A pool cleaner's dirt basket needs a top that keeps the dirt in, lets trapped air out as the cleaner sinks, and serves as the handle for lifting the basket, up to 50 N when full of water. The basket's rim is an octagon of 216 × 172 mm with 36 mm corner cuts and a 2.2 mm wall that narrows downward by 1.5°; measured from the rim's centre, windows 26 wide and 17 high sit in the middle of both 216-apart walls, their upper edges 16.8 below the rim. The hatch round it is 226 across, the room above narrows to 160 × 116 at a ceiling 62.4 over the rim, in which two grooves 9 wide and 4 deep run parallel to the windowed walls, 48 to each side of the centre, wet hands must open it without tools, and 20,000 are needed yearly.

Polypropylene suits the job because the latches have to flex each time the basket is emptied.

The cover is a hood with sides leaning 25° and a flat top 62 mm over the rim, which adds room for dirt. An opening in the top, 70 × 58 and 30 deep, is crossed by a bar 12 wide and 8 high, which leaves 23 to each side and 22 underneath for fingers to hook under it. Six 3 mm vents, three under each groove of the ceiling, let the air out.

Fingers hook under the bar because a pinch would be too hard to hold. On a 6 mm bar between two wells, with smooth faces that lean 3°, a load of 50 N would take 25 / (0.3 − 0.05) = 100 N of pinch at a wet friction of about 0.3, and many adults manage only 50 to 70. A groove in the bar's top keeps its walls near 2.2 and leaves its underside smooth for the fingers. With 50 N in the middle of its 70 mm, and its ends taken as free to turn, the bar is stressed to about 15 MPa, half of what polypropylene yields at.

No mould core could leave the room under the bar, so the lower part of the opening is a polypropylene cup, moulded apart and heat-welded to the opening's collar 7 below the top. It keeps the dirt in, and its weld carries only the cup and the water in it, about 1 N.

A tongue 1.8 thick hangs inside each window and shuts it. Its button stands 1.8 into the opening and hooks under the window's upper edge. At 50 N each button carries 25 N on 24 × 1.8 mm, or 0.6 MPa. A fingertip pushes it in from outside with an estimated 12 N.

Lips outside the rim, beside each latch, stop the basket's wall from bowing away from the button. Notches above the latches let the mould form the buttons' tops without slides.

The model, in build123d, with the cup welded on:

```python
"""Basket cover. A hood that latches into the basket, with a bar across a cup to lift both by. Its vents let the air out as the robot sinks. z is up, and the centre of the basket's rim lies at (0, -22, 138)."""

import math
from build123d import *

X, Y, Z = Vector(1, 0, 0), Vector(0, 1, 0), Vector(0, 0, 1)
SIDES = (1, -1)
CUT = Mode.SUBTRACT
DRAFT = 0.7
SHUT_DRAFT = 3.5  # where a mould's halves shut on each other along the pull


def lean(height, angle=DRAFT):
    return height * math.tan(math.radians(angle))


def rect(u, v, width, height):
    return [(u + a * width / 2, v + b * height / 2) for a, b in ((-1, -1), (1, -1), (1, 1), (-1, 1))]


BASKET_Y, BASKET_HALF, BASKET_CHAMFER, BASKET_TOP, BASKET_WALL, BASKET_DRAFT = -22, (108, 86), 36, 138, 2.2, 1.5
COVER_TOP = 200
LATCH_Z, LATCH_WINDOW, LATCH_THICK, LATCH_GRIP, COVER_PLAY = 121, (26, 17), 1.8, 1.8, 0.35
VENT_X, VENT_PITCH, VENT_D = 48, 24, 3


def spot(axis, level, u, v):
    """The point at `level` along X, Y or Z, and at u, v along the two other axes."""
    return Vector(level, u, v) if axis == X else Vector(u, level, v) if axis == Y else Vector(u, v, level)


def both(half):
    """A symmetric outline from its half."""
    return [*half, *((-u, v) for u, v in half[::-1] if u)]


def grown(points, by):
    """An outline with every side moved outward."""
    corners = [Vector(*p) for p in points]
    sides = [(b - a).normalized() for a, b in zip(corners, corners[1:] + corners[:1])]
    turn = Z if sum(a.cross(b).Z for a, b in zip(corners, corners[1:] + corners[:1])) > 0 else -Z
    moved = [p + (a + b).cross(turn) * (by / (1 + a.dot(b))) for p, a, b in zip(corners, sides[-1:] + sides, sides)]
    return [(p.X, p.Y) for p in moved]


def sketch(points, radius=0):
    """A polygon with rounded corners."""
    twice_area = sum(a[0] * b[1] - b[0] * a[1] for a, b in zip(points, [*points[1:], points[0]]))
    with BuildSketch() as outline:
        Polygon(*(points if twice_area > 0 else points[::-1]), align=None)
        if radius:
            fillet(outline.vertices(), radius)
    return outline.sketch.face()


def prism(points, axis, start, end, radius=0, draft=DRAFT):
    """An outline drawn along an axis from start to end; it narrows by the draft on its way."""
    plane = Plane(axis * start, z_dir=axis if end > start else -axis)
    face = sketch([tuple(plane.to_local_coords(spot(axis, start, *p)))[:2] for p in points], radius)
    way = Z * abs(end - start)
    return (Solid.extrude_taper(face, way, draft) if draft else Solid.extrude(face, way)).moved(plane.location)


def slab(points, axis, start, end, radius=0, draft=DRAFT, mode=Mode.ADD):
    add(prism(points, axis, start, end, radius, draft), mode=mode)


def cone(at, way, d, length, draft=DRAFT):
    plane = Plane(at, z_dir=way)
    return Solid.make_cone(d / 2, d / 2 - lean(length, draft), length, plane) if draft else Solid.make_cylinder(d / 2, length, plane)


def posts(places, axis, start, end, d, draft=DRAFT, mode=Mode.ADD):
    """Round posts along an axis, d across at their start."""
    add([cone(spot(axis, start, *p), axis if end > start else -axis, d, abs(end - start), draft) for p in places], mode=mode)


def holes(places, axis, start, end, d, draft=0):
    posts(places, axis, start, end, d, draft, CUT)


def octagon(inset):
    (x, y), c = BASKET_HALF, BASKET_CHAMFER
    return grown(both([(x - c, BASKET_Y - y), (x, BASKET_Y - y + c), (x, BASKET_Y + y - c), (x - c, BASKET_Y + y)]), -inset)


def basket_inside(z):
    return BASKET_HALF[0] - BASKET_WALL - lean(BASKET_TOP - z, BASKET_DRAFT)


def cover_notches():
    rim = BASKET_TOP + BASKET_WALL
    inner = basket_inside(LATCH_Z) - COVER_PLAY - lean(rim - LATCH_Z, SHUT_DRAFT)
    return [prism(rect(s * (inner + 2.8), BASKET_Y, 5.6, LATCH_WINDOW[0] + 6.5), Z, rim, LATCH_Z, draft=SHUT_DRAFT) for s in SIDES]


def cover_latch():
    """A tongue that shuts the basket's window from inside. Its button stands in the window and carries the basket; 12 N of a fingertip frees it."""
    width, height = LATCH_WINDOW
    sill, tip = LATCH_Z - height + 1, LATCH_Z - height - 2.5
    face, button = basket_inside(LATCH_Z) - COVER_PLAY, basket_inside(LATCH_Z) + LATCH_GRIP
    back = face - LATCH_THICK
    with BuildPart() as latch:
        slab([(back - lean(BASKET_TOP - LATCH_Z, SHUT_DRAFT), BASKET_TOP), (back, LATCH_Z), (back + lean(LATCH_Z - tip), tip),
              (basket_inside(tip) - COVER_PLAY, tip), (face, LATCH_Z), (face, BASKET_TOP)], Y, -20, 20, draft=0)
        slab(rect(face, 0, 20, width + 3.4), Z, BASKET_TOP, tip, mode=Mode.INTERSECT)
        with BuildPart():
            slab([(face - 1, LATCH_Z), (face - 1, sill), (basket_inside(sill) - COVER_PLAY, sill), (button - 0.2, sill + 7), (button, LATCH_Z)], Y, -20, 20, draft=0)
            slab(rect(face, 0, 20, width - 2), Z, LATCH_Z, tip, mode=Mode.INTERSECT)
    return latch.part


rim, slope = BASKET_TOP + BASKET_WALL, 25
grip, grip_floor = rect(0, BASKET_Y, 70, 58), COVER_TOP - 30
bar = [(BASKET_Y + y, COVER_TOP + z) for y, z in both([(6, 0), (6.1, -7), (5.1, -8)])]  # y, z; fingers hook under it
with BuildPart() as cover:
    slab(octagon(0), Z, BASKET_TOP, rim, 8 + BASKET_WALL, 0)
    loft([Plane.XY.offset(z) * sketch(octagon(5 + lean(z - rim, slope)), 8) for z in (rim, COVER_TOP)], ruled=True)
    loft([Plane.XY.offset(z) * sketch(octagon(7.4 + lean(z - rim, slope)), 6) for z in (BASKET_TOP, COVER_TOP - BASKET_WALL)], ruled=True, mode=CUT)
    # The opening's collar, with the cup that is moulded apart and heat-welded to it 7 below the top
    slab(grown(grip, BASKET_WALL), Z, COVER_TOP, grip_floor - BASKET_WALL, 8, 3)
    slab(grip, Z, COVER_TOP, grip_floor, 6, 3, CUT)
    # The bar, grooved from above so that its underside is smooth
    slab(bar, X, -36, 36, draft=0)
    slab(rect(0, BASKET_Y, 69, 7.6), Z, COVER_TOP, COVER_TOP - 8 + BASKET_WALL, 2, mode=CUT)
    with BuildPart():  # spigot
        slab(octagon(BASKET_WALL + COVER_PLAY), Z, BASKET_TOP, BASKET_TOP - 3, 7.7, BASKET_DRAFT)
        slab(octagon(BASKET_WALL + 2.15), Z, BASKET_TOP, BASKET_TOP - 3, 6, 0, CUT)
        slab(rect(0, BASKET_Y, 240, LATCH_WINDOW[0] + 9), Z, BASKET_TOP, BASKET_TOP - 3, draft=0, mode=CUT)
    holes([(s * VENT_X, BASKET_Y + k * VENT_PITCH) for s in SIDES for k in (-1, 0, 1)], Z, COVER_TOP - BASKET_WALL, COVER_TOP, VENT_D)
    add([cover_latch().moved(Pos(0, BASKET_Y, 0) * Rot(0, 0, turn)) for turn in (0, 180)])
    # Lips beside each latch keep the basket's rim from bowing off it
    for s in SIDES:
        for y in (BASKET_Y - 25, BASKET_Y + 25):
            lip = BASKET_HALF[0] + COVER_PLAY + BASKET_WALL / 2
            slab(rect(s * (lip - 1), y, BASKET_WALL + 2, 16), Z, BASKET_TOP, rim, draft=0)
            slab(rect(s * lip, y, BASKET_WALL, 16), Z, BASKET_TOP, BASKET_TOP - 6, draft=3)
    add(cover_notches(), mode=CUT)

result = cover.part
```
